This is the lower half of a small drone's nose, which carries a tilting camera and its gearmotor. 200,000 a year.

Datum: the camera's pivot axis at mid-width. The upper half meets this one 3.0 mm below it; two 1.4 x 5 mm screws go up into that half, 4.4 mm each side and 21.5 mm behind. The nose stands on a floor 11.9 mm below. Screws of the same kind rise through it 10.6 mm each side and 21.7 mm behind, reaching 4.3 mm in.

The camera's journals are 5.6 mm (left) and 3.4 mm (right), running 10 to 11 mm off centre. Its front is 17.5 x 17.2 mm, from 7.2 to 9.7 mm ahead, and must stop just past straight down.

The gearmotor, 6 mm across, lies crosswise 12.9 mm behind and 3.0 mm below, from 11 mm left to 7.5 mm right. Its right 8.5 mm has flats front and rear, 5.4 mm apart. Its 12.5 mm pinion and hub end 10.8 mm right. Tooth force reaches 2.7 N. Leads leave downward at the rear. There a circuit board 26 mm wide, 7.3 to 8.1 mm below the pivot, reaches into the nose and ends 29.7 mm behind the pivot; under it a connector's collar stands 1.5 mm up from the floor. The nose is lowered past both 3.8 mm ahead of its place, then slid back.

The gearmotor's axis lies in the joint between the halves, so each half can hold it in open cradles. Here they are three ribs 0.8 mm thick, bored 0.04 mm under size; the screws draw them tight. Two of them grip the gearbox's flats and stop it turning. Two end ribs keep motor and pinion in place sideways, with 0.15 and 0.3 mm of play.

The pivots lie 3 mm above the joint. The 1 mm lining of the camera's bay therefore rises in two tongues to the pivot's centre and forms the lower half of each seat, 0.2 mm larger than the journal. The barrel is simply laid in from above.

The bay's back wall is 8.8 mm behind the pivot, where the camera's front meets it just past vertical.

Outer walls are 0.8 mm. Screw heads sink into wells from below, and the floor is open at the rear for the leads, the board and the collar. All this draws up and down, so it is one injection moulding in PP, light and tough in a crash.

The part in FreeCAD (millimetres):

```python
"""Nose chin; the cover is the upper half. The nose points to +y, and the camera's pivot axis lies at y = 49.3, z = 36.6."""

import math
import FreeCAD as App
import Part
from FreeCAD import Vector

FRAME_WALL = 0.7
NOSE_WALL = 0.8
LINING = 1  # of the camera's bay, which carries the pivots
DRAFT = 1.0
FRAME_Z = 24
FLOOR_Z = FRAME_Z + FRAME_WALL
NOSE_SEAM_Z = 33.6
NOSE = [(13, 46.6, 11.6, 45.3, 15.6), (23, 47.0, 11.85, 45.65, 15.45), (32, 46.9, 12.0, 45.55, 15.1), (41, 46.4, 12.0, 45.1, 14.5),
        (48, 45.7, 11.85, 44.5, 14.0), (54, 44.7, 11.6, 43.6, 13.5), (59, 43.2, 11.3, 42.2, 13.0)]
JOINT_Y = 14.6
JOINT_GAP = 0.2
BAY_X, BAY_Y, CHEEK_Y, CHEEK_R = 10, 40.5, 58.2, 5
PIVOT_Y = 49.3
JOURNAL_DS, JOURNAL_PLAY = {-1: 5.6, 1: 3.4}, 0.2  # left and right
MODULE = 0.5
SECTOR_TEETH = 30
PINION_TEETH = 23
GEAR_X = 7.85
GEAR_W = 2
GEAR_CENTRES = MODULE * (SECTOR_TEETH + PINION_TEETH) / 2
MESH_ANGLE = 13  # the gearmotor lies this far under the pivot's level
TILT_Y = PIVOT_Y - GEAR_CENTRES * math.cos(math.radians(MESH_ANGLE))
PIVOT_Z = NOSE_SEAM_Z + GEAR_CENTRES * math.sin(math.radians(MESH_ANGLE))
TILT_D, TILT_L, TILT_BOX_L, TILT_FLATS, TILT_X = 6, 18.5, 8.5, 5.4, 7.5
CLUTCH_L = GEAR_W + 0.05
CLUTCH_FLANGE_T = 0.9
CLUTCH_END_X = GEAR_X + CLUTCH_L + CLUTCH_FLANGE_T
CRADLE_X, CRADLE_GRIP, CHIN_FLOOR_Y = (-7, 0.5, 5.5), 0.04, 24.8
SCREW_L = 5
PILOT_D, CLEAR_D, BOSS_D, WELL_D = 1.1, 1.6, 3, 3.2
COVER_SCREWS, COVER_SEAT_Z = [(-4.4, 27.8), (4.4, 27.8)], 32.6
CHIN_SCREWS = [(-10.6, 27.6), (10.6, 27.6)]
SLOPE = math.tan(math.radians(DRAFT))


def box(x0, x1, y0, y1, z0, z1):
    return Part.makeBox(x1 - x0, y1 - y0, z1 - z0, Vector(x0, y0, z0))


def polygon(points):
    """A closed wire through these points."""
    return Part.makePolygon([Vector(*p) for p in points + points[:1]])


def prism(outline, x0, x1):
    """A prism along x, with its outline in y and z."""
    return Part.Face(polygon([(x0, y, z) for y, z in outline])).extrude(Vector(x1 - x0, 0, 0))


def post(at, root_z, tip_z, d, draft=DRAFT):
    """A drafted boss, pin or core pin, d across at its tip."""
    h = abs(tip_z - root_z)
    root, way = Vector(*at, root_z), Vector(0, 0, tip_z - root_z)
    if not draft:
        return Part.makeCylinder(d / 2, h, root, way)
    return Part.makeCone(d / 2 + h * math.tan(math.radians(draft)), d / 2, h, root, way)


def rib(x0, x1, y0, y1, root_z, tip_z, draft=DRAFT):
    """A drafted rib or blade of steel, with these sizes at its tip."""
    grow = abs(tip_z - root_z) * math.tan(math.radians(draft))
    ends = [polygon([(x0 - g, y0 - g, z), (x1 + g, y0 - g, z), (x1 + g, y1 + g, z), (x0 - g, y1 + g, z)]) for g, z in ((grow, root_z), (0, tip_z))]
    return Part.makeLoft(ends, True, True)


def rod(y, z, x0, x1, d):
    """A cylinder along x."""
    return Part.makeCylinder(d / 2, x1 - x0, Vector(x0, y, z), Vector(1, 0, 0))


def screw_well(at, mouth_z, seat_z):
    """The room for a screw's head, and the hole for its shank."""
    return [post(at, mouth_z, seat_z, WELL_D), post(at, mouth_z, seat_z + 1.2, CLEAR_D, 0)]


def pilot(at, mouth_z, depth):
    """A cored pilot hole with its lead-in."""
    return [post(at, mouth_z, mouth_z + depth, PILOT_D - 0.08, 0.6), Part.makeCone(0.75, 0.45, 0.3, Vector(*at, mouth_z))]


def camera_bay(wall):
    """The bay between the cheeks, which opens downwards from the nose's seam; with a wall, the bay and its lining."""
    lining = LINING * wall / NOSE_WALL

    def outline(z):
        grow = (NOSE_SEAM_Z - z) * math.tan(math.radians(0.6))
        x, y, end = BAY_X + lining + grow, BAY_Y - lining - grow, CHEEK_Y + 5 + grow
        r = 1 + wall / 2 + grow
        k = r * (1 - math.sqrt(0.5))
        a, b, c = Vector(-x, end, z), Vector(-x, y + r, z), Vector(-x + r, y, z)
        d, e, f = Vector(x - r, y, z), Vector(x, y + r, z), Vector(x, end, z)
        return Part.Wire([
            Part.LineSegment(a, b).toShape(),
            Part.Arc(b, Vector(-x + k, y + k, z), c).toShape(),
            Part.LineSegment(c, d).toShape(),
            Part.Arc(d, Vector(x - k, y + k, z), e).toShape(),
            Part.LineSegment(e, f).toShape(),
            Part.LineSegment(f, a).toShape(),
        ])

    return Part.makeLoft([outline(NOSE_SEAM_Z - 15), outline(NOSE_SEAM_Z + 1)], True, True)


def cheek_ends(wall):
    """All under the seam that lies behind the rounded, chamfered ends of the cheeks."""
    front, low = CHEEK_Y - wall, FLOOR_Z + wall
    side = prism([(0, low), (front - 1.2, low), (front, NOSE_SEAM_Z), (0, NOSE_SEAM_Z)], -20, 20)
    corner = Vector(0, front - 1.2, low)
    side = side.makeFillet(CHEEK_R - wall, [e for e in side.Edges if e.CenterOfMass.distanceToPoint(corner) < 0.01])
    x = BAY_X + 0.9 - 0.4 * wall

    def outline(z):
        tip = front + x - (NOSE_SEAM_Z - z) * math.tan(math.radians(1.5)) * math.sqrt(2)
        return polygon([(-25, 0, z), (25, 0, z), (25, tip - 25, z), (0, tip, z), (-25, tip - 25, z)])

    ends = Part.makeLoft([outline(NOSE_SEAM_Z - 12), outline(NOSE_SEAM_Z + 1)], True, True)
    return ends.common(side)


def nose_rear():
    """All that lies behind the nose's rear edge."""
    y = JOINT_Y + JOINT_GAP
    return prism([(0, NOSE_SEAM_Z - 15), (y + 15 * SLOPE, NOSE_SEAM_Z - 15), (y, NOSE_SEAM_Z), (y + 15 * SLOPE, NOSE_SEAM_Z + 15), (0, NOSE_SEAM_Z + 15)], -25, 25)


def chin_body(wall):
    """The nose under its seam; with a wall, the room in it."""
    lean = 0.45 / (NOSE_SEAM_Z - FLOOR_Z + 1)  # per mm of height

    def section(y, half):
        # The sections reach 1 mm past the seam, where the cheeks' outline trims them
        top, low = half - wall + lean, half - wall - 0.45
        return polygon([(top, y, NOSE_SEAM_Z + 1), (-top, y, NOSE_SEAM_Z + 1), (-low, y, FLOOR_Z - 1), (low, y, FLOOR_Z - 1)])

    body = Part.makeLoft([section(row[0], row[4]) for row in NOSE], True, False, False, 8)
    return body.common(cheek_ends(wall)).cut(camera_bay(wall)).cut(nose_rear())


def gearmotor_room(play):
    """The gearmotor's outline: a round motor, and a gearbox with two flats that key it in its cradle."""
    gearbox = rod(TILT_Y, NOSE_SEAM_Z, TILT_X - TILT_BOX_L - play, TILT_X + play, TILT_D + 2 * play)
    flats = box(TILT_X - TILT_BOX_L - 1, TILT_X + 1, TILT_Y - TILT_FLATS / 2 - play, TILT_Y + TILT_FLATS / 2 + play, NOSE_SEAM_Z - 5, NOSE_SEAM_Z + 5)
    motor = rod(TILT_Y, NOSE_SEAM_Z, TILT_X - TILT_L - play, TILT_X - TILT_BOX_L, TILT_D + 2 * play)
    return [gearbox.common(flats), motor]


def pivot_tongue():
    """The part of each cheek's lining that rises from the chin to the pivot's centre."""
    half, ramp = JOURNAL_DS[-1] / 2 + 1.1, 0.8
    outline = [(PIVOT_Y - half - ramp, NOSE_SEAM_Z), (PIVOT_Y + half + ramp, NOSE_SEAM_Z), (PIVOT_Y + half, PIVOT_Z), (PIVOT_Y - half, PIVOT_Z)]
    return [prism(outline, x, x + LINING) for x in (-BAY_X - LINING, BAY_X)]


def drive_room():
    """What cover and chin leave free for the pivots, the gearmotor and the pinion."""
    reach = MODULE * (PINION_TEETH + 2) / 2 + 0.4
    pinion = rod(TILT_Y, NOSE_SEAM_Z, GEAR_X - 0.3, BAY_X + LINING + 0.3, 2 * reach).common(box(0, 20, 0, BAY_Y + 1.1, 0, 50))
    seats = [rod(PIVOT_Y, PIVOT_Z, *sorted((0, side * (BAY_X + LINING + 0.3))), d + JOURNAL_PLAY) for side, d in JOURNAL_DS.items()]
    return [*seats, *gearmotor_room(-CRADLE_GRIP / 2), pinion]


def cradles(root_z):
    """Three ribs in each half of the nose, which its screws draw tight on the gearmotor; two of them grip its flats."""
    return [rib(x - NOSE_WALL / 2, x + NOSE_WALL / 2, TILT_Y - TILT_D / 2 - 1.1, BAY_Y - LINING / 2, root_z, NOSE_SEAM_Z, 0.6) for x in CRADLE_X]


inside = [post(at, FLOOR_Z, NOSE_SEAM_Z, WELL_D + 2 * NOSE_WALL) for at in COVER_SCREWS]
inside += [post(at, FLOOR_Z, FLOOR_Z + SCREW_L, BOSS_D) for at in CHIN_SCREWS] + cradles(FLOOR_Z)

chin = chin_body(0).cut(chin_body(NOSE_WALL).cut(inside))
chin = chin.fuse(pivot_tongue()).removeSplitter()
chin = chin.cut(drive_room())
# Two ribs shut the gearmotor and its pinion in endways
ends = (TILT_X - TILT_L - 0.15 - NOSE_WALL, CLUTCH_END_X + 0.3)
chin = chin.fuse([rib(x, x + NOSE_WALL, TILT_Y - 1.5, TILT_Y + 1.5, FLOOR_Z + NOSE_WALL / 2, NOSE_SEAM_Z - 1.5, 0.6) for x in ends])
chin = chin.cut([s for at in COVER_SCREWS for s in screw_well(at, FLOOR_Z, COVER_SEAT_Z)])
chin = chin.cut([s for at in CHIN_SCREWS for s in pilot(at, FLOOR_Z, SCREW_L)])
chin = chin.cut(box(-14, 14, 0, CHIN_FLOOR_Y, FLOOR_Z, FLOOR_Z + NOSE_WALL))  # way for the leads, and past the board and the collar as the nose is lowered

result = chin.removeSplitter()
Part.show(result)
```
